- Outer head of a small talking figure. Datum: middle of the face; x to the figure's left, y back, z up.
- Electronics slide in from the back as one unit. Its frame, with corners at x ±13.3, z ±19.3, must stop at y 5.0; the display glass starts at y 2.0. Its rear plate, 37.6 × 38.6, takes 2 × 6 screws at (±15.8, ±16.3) through 3.6 mm pads.
- Lit screen: 21.7 × 10.9, centred at z 3.1.
- Keys, +x side, y 15.5: a 3.6 mm button at z 9; a knob 2.6 × 4.6 at z −9.3 with 2.4 travel, pushed with 15 N. Inside the wall the knob has a flange, and a fork with a funnel that takes the switch's lever; over the travel, within y 14.2 to 24.0, the flange sweeps x 17.7 to 18.9, z −15.7 to 3.9, and the fork x 15.9 to 17.7, z −14.9 to −3.7. A keeper with bevelled edges, z −3.4 to 13.85, slides in behind the button and this flange.
- Microphone: a 6 mm foam seal, 2 thick, on a board at z 17.6, y 7.9; to be squeezed to 1.3.
- Neck: spigot 16 × 15 × 1.8, corners cut by 4, at y 15.5. A lead hangs from the sliding unit into it.
- 100 N down on top; 400 a year.

Everything enters from the back, so the shell can be one piece: a PLA box of 42 × 43 × 42 mm with 2 mm walls, printed face down. The sheet then gives the face its surface.

The face is 1.6 mm thick. Its bevelled window, 24.4 × 13.2 mm, leaves over 1 mm round the lit area. Four stops end at y 5.0, so the frame bears on them and the glass stays 0.4 mm off the face. Corner columns take the screws and guide the frame.

The button's hole and the knob's slot have 0.3 mm a side. The slot is 7 mm long, so its ends take the finger's push. Rails inside form the keeper's dovetail.

A foam seal would drag along the ceiling. It therefore runs in a 0.6 mm groove and meets an 8 mm ramp only at the end, under the 1.5 mm inlet.

The floor has the neck's socket, 0.2 mm clear a side. A 7 mm slot runs from it to the back, so the lead can hang through as the unit slides in.

The part in CadQuery (millimetres):

```python
"""Head shell."""

import math
import cadquery as cq

SIDES = (1, -1)
WALL = 2
FIT = 0.2  # a side, where one piece locates in another
SLIDE = 0.3  # a side, where one piece moves in another
LEAD_IN = 0.4
PILOT_D = 1.6
PILOT_DEPTH = 5.4
SINK_DEPTH = 2
UNDER_HEAD = 1.6
PAD_H = SINK_DEPTH + UNDER_HEAD
PCB_T = 1.2
NECK_W = 16
NECK_D = 15
NECK_CORNER = 4
HEAD_W, HEAD_H, HEAD_D, FACE_Y = 42, 43, 42, -15.5
HEAD_R, FACE_BEVEL, BACK_R, FACE_T = 2, 1.1, 1.3, 1.6
ROOM_X, ROOM_Z = HEAD_W / 2 - WALL, HEAD_H / 2 - WALL
WINDOW_W, WINDOW_H, WINDOW_R, WINDOW_Z, WINDOW_BEVEL = 24.4, 13.2, 0.6, 3.1, 1.2
COLUMN_X, COLUMN_Z, COLUMN_R = 15.8, 16.3, 2.3  # corner columns that take the cover's screws
CORNERS = [(a * COLUMN_X, b * COLUMN_Z) for a in SIDES for b in SIDES]
COLUMN_END = HEAD_D - PAD_H
LEAD_SLOT = 7  # in the floor, from the neck to the back: the power lead hangs through it as the drawer slides in
KEYS_Y = 15.5
RIM_H = 1
BUTTON_Z = 9
BUTTON_RIM = 7.4
BUTTON_D = 3.6
SLIDER_Z, SLIDER_RIM, SLIDER_KNOB = -9.3, (10.4, 6), (4.6, 2.6)
SWITCH_LEVER = (4, 2, 2)
SWITCH_TRAVEL = 2
SLIDER_TRAVEL = SWITCH_TRAVEL + 2 * FIT  # the knob meets the end of its slot as the lever reaches its detent
SLIDER_TOP = SLIDER_Z + SLIDER_TRAVEL / 2
SLIDER_HEEL = 5.2
FORK_HALF, FUNNEL_HALF, FUNNEL_FROM, FUNNEL_ANGLE = 4.4, 3.5, 2.2, 20  # the funnel finds the lever wherever knob and lever stand
FUNNEL_END = FUNNEL_FROM + round((FUNNEL_HALF - SWITCH_LEVER[1] / 2 - FIT) / math.tan(math.radians(FUNNEL_ANGLE)), 1)
SLIDER_FRONT = -SLIDER_KNOB[1] / 2  # flange, fork and knob are flush on this side, and are printed on it
KEEPER_X, KEEPER_Y, KEEPER_PLAY, KEEPER_LIP, KEEPER_BEVEL, KEEPER_RAIL = 15.8, 10, 0.15, 0.5, 1, 2
KEEPER_Z = (SLIDER_TOP + FORK_HALF + SLIDE, COLUMN_Z - COLUMN_R - KEEPER_PLAY)
GLASS = (26.7, 19.3, 1.8)
GLASS_GAP = 0.4
OLED_Y = FACE_T + GLASS_GAP + GLASS[2]
FRAME_Y = OLED_Y + PCB_T
SKID_W, SKID_T = 4.4, 2.6  # the four corners by which it slides between the head's columns
SKID_X = COLUMN_X - COLUMN_R - FIT
POST_H = 7.6  # a little over the display's header and its socket
MAIN_Y = FRAME_Y + POST_H
MIC_BOARD = (17, 9)
MIC_Y = MAIN_Y - FIT - MIC_BOARD[1] / 2
INLET_D = 1.5
INLET_PAD = 0.6
SEAL_D = 6
SEAL_GROOVE, SEAL_RAMP = 0.6, 8  # the seal runs clear in a groove of the ceiling, and meets a gentle ramp only at the end


def level(y):
    """A workplane square to the head's depth, at y; x and z keep their sense, and it looks to the face."""
    return cq.Workplane("XZ", origin=(0, y, 0))


def inner_edges(faces):
    """The edges of all inner outlines of the selected faces."""
    return faces.newObject([edge for face in faces.vals() for wire in face.innerWires() for edge in wire.Edges()])


def columns():
    """The four corner columns of the head, each run out into its corner."""
    centres = [(x + math.copysign(COLUMN_R, x), z + math.copysign(COLUMN_R, z)) for x, z in CORNERS]
    return level(FACE_T).pushPoints(centres).rect(4 * COLUMN_R, 4 * COLUMN_R).extrude(-HEAD_D).edges("|Y").fillet(COLUMN_R)


def keeper_section(play):
    """The key keeper's dovetail, seen from the face."""
    low, high = KEEPER_Z[0] - play, KEEPER_Z[1] + play
    side = ((KEEPER_X, KEEPER_BEVEL), (KEEPER_X + KEEPER_LIP, KEEPER_BEVEL), (KEEPER_X + KEEPER_LIP + KEEPER_BEVEL, 0), (ROOM_X, 0))
    return [(x, low + step) for x, step in side] + [(x, high - step) for x, step in side[::-1]]


shell = level(0).rect(HEAD_W, HEAD_H).extrude(-HEAD_D).edges("|Y").fillet(HEAD_R)
shell = shell.faces("<Y").edges().chamfer(FACE_BEVEL)
shell = shell.faces(">Y").edges().fillet(BACK_R)
shell = shell.cut(level(FACE_T).rect(2 * ROOM_X, 2 * ROOM_Z).extrude(-HEAD_D).cut(columns()))
# the cover sinks in flush
shell = shell.cut(level(COLUMN_END).rect(2 * ROOM_X, 2 * ROOM_Z).extrude(-PAD_H))

# lead-ins at the mouth and on the ends of the columns
shell = inner_edges(shell.faces(">Y")).chamfer(LEAD_IN)
shell = shell.edges(
    cq.selectors.BoxSelector(
        (FIT - ROOM_X, COLUMN_END - 0.01, FIT - ROOM_Z),
        (ROOM_X - FIT, COLUMN_END + 0.01, ROOM_Z - FIT),
    )
).chamfer(LEAD_IN)

# holes for the thread-forming screws, with their lead-ins
shell = (
    shell.copyWorkplane(cq.Workplane(cq.Plane((0, COLUMN_END, 0), (1, 0, 0), (0, 1, 0))))
    .pushPoints(CORNERS)
    .cskHole(PILOT_D, PILOT_D + 2 * SLIDE, 90, PILOT_DEPTH)
)

# the frame's corners stop on these, so nothing bears on the glass
shell = shell.union(
    level(FACE_T)
    .rarray(2 * (SKID_X + FIT) - SKID_W, 2 * ROOM_Z - SKID_T, 2, 2)
    .rect(SKID_W, SKID_T)
    .extrude(FACE_T - FRAME_Y)
)

# dovetail of the key keeper
rail_low, rail_high = KEEPER_Z[0] - KEEPER_RAIL, COLUMN_Z - COLUMN_R + LEAD_IN
shell = shell.union(
    level(FACE_T)
    .polyline([(KEEPER_X, rail_low), (ROOM_X, rail_low), (ROOM_X, rail_high), (KEEPER_X, rail_high)])
    .close()
    .extrude(FACE_T - COLUMN_END + LEAD_IN)
)
shell = shell.cut(level(KEEPER_Y).polyline(keeper_section(KEEPER_PLAY)).close().extrude(KEEPER_Y - COLUMN_END))

# room for the slider, out of the lower rail and column; its rear end slopes, to print freely
floor, front, rear = SLIDER_TOP - SLIDER_TRAVEL - SLIDER_HEEL - SLIDE, KEYS_Y + SLIDER_FRONT - SLIDE, KEYS_Y + FUNNEL_END + SLIDE
shell = shell.cut(
    cq.Workplane("XY", origin=(0, 0, floor))
    .polyline([(ROOM_X, front), (ROOM_X, rear), (SKID_X, rear + ROOM_X - SKID_X), (SKID_X, front)])
    .close()
    .extrude(-floor)
)

# bevelled window
shell = shell.cut(
    level(0).center(0, WINDOW_Z).rect(WINDOW_W, WINDOW_H).extrude(-FACE_T).edges("|Y").fillet(WINDOW_R)
)
shell = inner_edges(shell.faces("<Y")).chamfer(WINDOW_BEVEL)

# raised rims and openings of the two keys
shell = shell.union(
    cq.Workplane("YZ", origin=(HEAD_W / 2, KEYS_Y, BUTTON_Z))
    .polygon(6, BUTTON_RIM, circumscribed=True)
    .extrude(RIM_H)
)
shell = shell.union(
    cq.Workplane("YZ", origin=(HEAD_W / 2, KEYS_Y, SLIDER_Z)).slot2D(*SLIDER_RIM, 90).extrude(RIM_H)
)
shell = shell.faces(">X").edges().fillet(0.9 * RIM_H)
shell = shell.cut(
    cq.Workplane("YZ", origin=(ROOM_X, KEYS_Y, BUTTON_Z)).circle(BUTTON_D / 2 + SLIDE).extrude(WALL + RIM_H)
)
shell = shell.cut(
    cq.Workplane("YZ", origin=(ROOM_X, KEYS_Y, SLIDER_Z))
    .rect(SLIDER_KNOB[1] + 2 * SLIDE, SLIDER_KNOB[0] + SLIDER_TRAVEL)
    .extrude(WALL + RIM_H)
    .edges("|X")
    .fillet(1)
)
shell = inner_edges(shell.faces("|X").filter(lambda face: abs(face.Center().x - ROOM_X) < 1e-4)).chamfer(SLIDE)

# neck socket, and the slot for the power lead
shell = shell.cut(
    cq.Workplane("XY", origin=(0, -FACE_Y, -HEAD_H / 2))
    .rect(NECK_W + 2 * FIT, NECK_D + 2 * FIT)
    .extrude(WALL)
    .edges("|Z")
    .chamfer(NECK_CORNER)
)
shell = inner_edges(shell.faces("<Z")).chamfer(SLIDE)
side = [(LEAD_SLOT / 2, -FACE_Y), (LEAD_SLOT / 2, HEAD_D - WALL), (LEAD_SLOT / 2 + WALL / 2, HEAD_D)]
shell = shell.cut(
    cq.Workplane("XY", origin=(0, 0, -HEAD_H / 2))
    .polyline(side + [(-x, y) for x, y in side[::-1]])
    .close()
    .extrude(WALL)
)

# microphone inlet, on a pad; the groove and the ramp bring the seal to it
shell = shell.cut(
    cq.Workplane("XY", origin=(0, MIC_Y + HEAD_D / 2, ROOM_Z)).rect(SEAL_D + 1, HEAD_D).extrude(SEAL_GROOVE)
)
brow = MIC_Y + SEAL_D / 2 + SLIDE
shell = shell.union(
    cq.Workplane("YZ")
    .polyline([
        (FACE_T, ROOM_Z + SEAL_GROOVE),
        (FACE_T, ROOM_Z - INLET_PAD),
        (brow, ROOM_Z - INLET_PAD),
        (brow + SEAL_RAMP, ROOM_Z + SEAL_GROOVE),
    ])
    .close()
    .extrude((SEAL_D + 1) / 2, both=True)
)
shell = shell.cut(
    cq.Workplane("XY", origin=(0, MIC_Y, HEAD_H / 2)).circle(INLET_D / 2).extrude(-(WALL + INLET_PAD))
)

result = shell
```
